Please design the upright of a floor-mounted lifting arm. It stands on a 20 mm base plate on the floor and carries a round cap, 250 mm across, whose underside lies 1,827 mm above the floor. Eight gussets brace its foot.

The arm puts 6.5 kN m of bending on the cap, from any direction as it slews, and about 4 kN of weight. The top may lean no more than 0.2 degrees under that, because the lean is multiplied over 3 m of arm.

A 12 mm air hose has to run up the inside and out through the middle of the cap. It enters from the front, 1,680 mm above the floor, through a snap bush made for a 36 mm hole. Indoors, dry, dusty. 150 a year.

Stiffness decides this piece, not strength. A round tube is equally stiff in every direction the arm can point and leaves room for the hose.

I take 219 x 6 mm tube in S355, sawn to 1,807 mm. Its second moment is 22.8 million mm4, so the top leans 6.5 kN m x 1.807 m / EI = 0.14 degrees. A 168 mm tube with the same wall would lean 0.32 degrees and miss the limit. Bending stress is only 31 MPa.

The tube fits under the 250 mm cap with 15 mm to spare all round for a weld. The only other work is the 36 mm hole, cut through the front wall alone, 1,660 mm above the tube's foot. The back wall stays whole.

CAD program (CadQuery, mm):

```python
"""Column. z = 0 is the tube's foot, on top of the base plate and 20 mm above the floor; the front faces -y."""

import math
import cadquery as cq

DISC_T = 5
PLATE_T = 12
THICK_T = 20
ARM_H = 120
BEND_Z = 1780
SLANT = 35
WRIST_Y = -480
CROWN_Z = BEND_Z - WRIST_Y * math.tan(math.radians(SLANT))
HUB_Z = 45
DECK_Z = HUB_Z + PLATE_T
PAD_T = 24
ARM_L = 1530
PIVOT_GAP = 250
LIFT_POSE = -5
ELBOW_PIVOT = 125
HOSE_HOLE = 36
PIVOT_Z = 1015
COLUMN_D = 219
COLUMN_WALL = 6
INLET_HOLE_Z = 1680
WRIST_Z = CROWN_Z + PLATE_T + PAD_T + DISC_T
ELBOW_Z = WRIST_Z + DECK_Z + ARM_H + PAD_T + DISC_T
ARM_RISE = ARM_L * math.sin(math.radians(LIFT_POSE))
MAIN_Z = ELBOW_Z + ELBOW_PIVOT + PIVOT_GAP - ARM_RISE - PIVOT_Z
COLUMN_L = MAIN_Z - DISC_T - PAD_T - THICK_T

blank = (
    cq.Workplane("XY")
    .circle(COLUMN_D / 2)
    .circle(COLUMN_D / 2 - COLUMN_WALL)
    .extrude(COLUMN_L)
)
hose_hole = (
    cq.Workplane("XZ", origin=(0, -COLUMN_D / 2, INLET_HOLE_Z - THICK_T))
    .circle(HOSE_HOLE / 2)
    .extrude(-2 * COLUMN_WALL)
)

result = blank.cut(hose_hole)
```
